- Keeps dropped screws and dust off the guides of a 950 mm linear axis while its carriage runs underneath and around it.
- Datum: x from the servo face, y from the centreline, z from the axis's underside.
- Rests on two blocks whose tops are at z 73.5. They offer M4 threads at y ±22.5, x 69 and x 935.
- Fits between end plates at x 10 and x 944, and must go in without force.
- The carriage's deck passes at z 63. Its wings rise on both sides from y ±56.5 up to z 81, and whatever is mounted on them spans across at that height.
- Carries only its own weight, over 866 mm between screws. Dry workshop.
- 400 a year.

The cover has to hang across 866 mm without touching a carriage on three sides of it. A flat 2.5 mm aluminium strip of this width would sag about 5 mm in the middle (5wL⁴/384EI). So the sides slope down from a flat top and end in 2 mm lips, which makes the section more than ten times as stiff at nearly the same weight.

That shape is the same all along, so it is extruded in 6063-T6, sawn, and drilled with four 4.5 mm holes.

The width of 109 mm leaves 2 mm to each wing. The lips end at z 65, 2 mm over the deck, and the top at z 76 stays 5 mm under whatever sits on the wings. A length of 933 mm leaves 0.5 mm at each end plate, so the cover drops in.

The part in build123d (millimetres):

```python
"""Base cover."""

import math
from typing import NamedTuple
from build123d import *

BASE_L = 950
HEIGHT = 76
PLATE_T = 10
CAP_T = 6
COVER_FLAT, COVER_HALF, COVER_EDGE, COVER_LIP, COVER_T = 34, 54.5, 68.5, 65, 2.5
COVER_SCREW_X, COVER_SCREW_END, COVER_SCREW_Y = 69, 15, 22.5
COVER_PLAY = 0.5  # the seam at each end of a cover
ROOF = HEIGHT - COVER_T
X = Vector(1, 0, 0)
Z = Vector(0, 0, 1)
SIDES = (-1, 1)
PITCH = {3: 0.5, 4: 0.7, 5: 0.8, 6: 1}
CORE = {3: 2.5, 4: 3.3, 5: 4.2, 6: 5}
CLEARANCE = {3: 3.4, 4: 4.5, 5: 5.5, 6: 6.6}
HEAD_SEAT = {4: 8, 5: 10, 6: 11}
CONE = math.tan(math.radians(31)) / 2  # a 118 degree point, for each mm of diameter
LEAD_IN = 0.5


class Holes(NamedTuple):
    """A pattern of like holes. way points out of the face on which their mouths lie."""
    name: str
    kind: str
    d: float
    depth: float
    way: Vector
    points: list
    through: bool = True
    seat: tuple = (0, 0)  # counterbore: diameter, depth
    sink: float = 0  # countersink

    @property
    def drill(self):
        return CORE[self.d] if self.kind == "tap" else round(self.d) - 0.2 if self.kind == "ream" else self.d

    @property
    def drilled(self):
        return self.depth + (3 * PITCH[self.d] if self.kind == "tap" else 1)

    def places(self, up=0.0):
        """At the faces on which screw heads bear, or so far above them."""
        return [Plane(origin=Vector(p) + self.way * (up - self.seat[1]), z_dir=self.way).location for p in self.points]


def plain(name, size, depth, way, points, sunk=0, seat=None, countersunk=False):
    return Holes(name, "drill", CLEARANCE[size], depth, way, points, True, (seat or HEAD_SEAT[size], sunk) if sunk else (0, 0), round(2.24 * size, 1) * countersunk)


def hole_shape(holes):
    r, core = holes.d / 2, holes.drill / 2
    if holes.seat[0]:
        mouth = [(holes.seat[0] / 2, holes.seat[1]), (holes.seat[0] / 2, 0), (r, 0)]
    else:
        flare = holes.sink / 2 - r if holes.sink else LEAD_IN * (holes.kind == "ream")
        mouth = [(r + flare, 0), (r, -flare)] if flare else [(r, 0)]
    if holes.through:
        end = [(r, holes.seat[1] - holes.depth - 1), (0, holes.seat[1] - holes.depth - 1)]
    else:
        end = [(r, -holes.depth), (core, -holes.depth), (core, -holes.drilled), (0, -holes.drilled - holes.drill * CONE)]
    with BuildPart() as shape:
        with BuildSketch(Plane.XZ):
            Polygon((0, holes.seat[1]), *mouth, *end, align=None)
        revolve(axis=Axis.Z)
    return shape.part


def drill(*patterns):
    for holes in patterns:
        shape = hole_shape(holes)
        with Locations(*holes.places()):
            add(shape, mode=Mode.SUBTRACT)


def both(x, y, z):
    return [(x, side * y, z) for side in SIDES]


def cover_holes(length):
    return plain("cover screws", 4, COVER_T, Z, [p for x in (COVER_SCREW_X, length - COVER_SCREW_END) for p in both(x, COVER_SCREW_Y, HEIGHT)])


def outline(corners):
    """A polygon; a third number rounds its corner."""
    with BuildSketch() as sketch:
        Polygon(*[c[:2] for c in corners], align=None)
        for radius in sorted({c[2] for c in corners if len(c) > 2}):
            spots = [c[:2] for c in corners if c[2:] == (radius,)]
            fillet([v for v in sketch.vertices() if any(math.dist((v.X, v.Y), s) < 1e-6 for s in spots)], radius)
    return sketch.sketch


def mirrored(half, other=None):
    """other: the half at -y, if it differs."""
    return outline([*half, *[(-c[0], *c[1:]) for c in reversed(other or half)]])


def crown():
    return [(COVER_HALF, COVER_EDGE, 1), (COVER_FLAT, HEIGHT, 10)]


def cover_section():
    inside = COVER_HALF - 2
    under = ROOF - (HEIGHT - COVER_EDGE) * (inside - COVER_FLAT) / (COVER_HALF - COVER_FLAT)
    return mirrored([(COVER_FLAT, ROOF, 8), (inside, under, 0.5), (inside, COVER_LIP, 0.5), (COVER_HALF, COVER_LIP, 0.5), *crown()])


def bar(section, start, end):
    """A section drawn out along x."""
    extrude(Plane.YZ.offset(start) * section, amount=end - start, dir=X)


def cover_ends(length, plate=PLATE_T, cap=CAP_T):
    return plate + COVER_PLAY, length - cap - COVER_PLAY


length = BASE_L

section = cover_section()
with BuildPart() as part:
    bar(section, *cover_ends(length))
    drill(cover_holes(length))

result = part.part
```
